- Carries two 12 V batteries and three power units in the seat box of a ride-on robot.
- Datum: x = 0 in the middle, y = 0 at the batteries' middle, y positive to the back; z = 0 on the frame.
- Frame below: 30 mm wide beams along y at x = ±94, and one across at y = -177, which has 6 mm holes for the tips of the power units' screws. The tray is welded to all three.
- Batteries: 165 (x) x 197 x 170 mm, 14 kg each, at x = ±86, with soft pads 5 mm thick at their outer sides. Two M6 rods between them, at y = ±50, pull down a clamp, whose padded legs hold the batteries at front and back.
- Power units at x = -72, 40 and 122: each has two M3 screws, at y = -117 and -177, driven from above.
- Room: seat posts from x = ±178 outward; uprights from y = 153 backward.
- Dry; jolts from the floor.
- 150 a year.

The batteries' middles lie 8 mm from the middles of the frame's beams, so their 28 kg goes almost straight down and the tray hardly bends. Its task is to keep them in place. A channel of 3 mm mild steel does that: cut flat, then bent twice, it needs no tool of its own at 150 a year.

The web is 353 mm wide and 341 long. The legs rise 25 mm and stand 5 mm from the batteries, which is the room for the pads. That leaves 1.5 mm to each seat post.

Two 6.6 mm holes pass the clamp's M6 rods in the 7 mm gap between the batteries. Six M3 threads are tapped straight into the web, because a nut couldn't be reached over the cross beam. Three millimetres give six turns of thread, enough for light units.

CAD program (FreeCAD, mm):

```python
"""Battery tray.

The part's y = 0 is the tray's own middle, 19.5 mm in front of the batteries' middle.
LADDER_Y, FRONT_Y, BATTERY_Y and GEAR_Y count from a point 68 mm behind the batteries' middle.
"""

import FreeCAD as App
import Part
from FreeCAD import Vector


def both(points, axis=0):
    """The points and their mirror images."""
    return [*points, *(tuple(-v if i == axis else v for i, v in enumerate(p)) for p in points)]


TUBE = 30
LADDER_Y = 100
FRONT_Y = -245
BATTERY_SIZE = (165, 197, 170)
BATTERY_X = 86
BATTERY_Y = -68
PAD_GAP = 5
TRAY_T = 3
TRAY_LIP = 25
TRAY_INSIDE = BATTERY_X + BATTERY_SIZE[0] / 2 + PAD_GAP
CLAMP_HOLES = both([(50, 0)])
CLAMP_RODS = [(0, BATTERY_Y + u) for u, _ in CLAMP_HOLES]
GEAR_Y = FRONT_Y + 30
GEAR_SCREWS = both([(0, 30)], 1)
POWER_GEAR = {"driver": (-72, 140, 34), "contactor": (40, 50, 56), "converter": (122, 64, 26)}  # x, width, height


def channel(width, leg, length, thickness, radius):
    """A bent channel along y. Its web lies on z = 0 and its legs rise."""
    outer = width / 2
    inner = outer - thickness
    profile = [
        (-outer, 0), (outer, 0), (outer, leg), (inner, leg),
        (inner, thickness), (-inner, thickness), (-inner, leg), (-outer, leg),
    ]
    points = [Vector(x, -length / 2, z) for x, z in profile]
    part = Part.Face(Part.makePolygon(points + points[:1])).extrude(Vector(0, length, 0))
    # inside of the bends, then outside
    for x, z, r in ((inner, thickness, radius), (outer, 0, radius + thickness)):
        bends = [
            e for e in part.Edges
            if abs(abs(e.CenterOfMass.x) - x) < 0.001 and abs(e.CenterOfMass.z - z) < 0.001
        ]
        part = part.makeFillet(r, bends)
    return part


TRAY = 2 * (TRAY_INSIDE + TRAY_T), TRAY_LIP, LADDER_Y - FRONT_Y - 4, TRAY_T, 3
TRAY_Y = (LADDER_Y + FRONT_Y - TUBE) / 2
TRAY_TAPPED = [(x + u, GEAR_Y + v - TRAY_Y) for x, _, _ in POWER_GEAR.values() for u, v in GEAR_SCREWS]

blank = channel(*TRAY)
holes = [Part.makeCylinder(3.3, TRAY_T + 2, Vector(x, y - TRAY_Y, -1)) for x, y in CLAMP_RODS]
holes += [Part.makeCylinder(1.5, TRAY_T + 2, Vector(x, y, -1)) for x, y in TRAY_TAPPED]  # M3
tray = blank.cut(holes)

result = tray
Part.show(result)
```
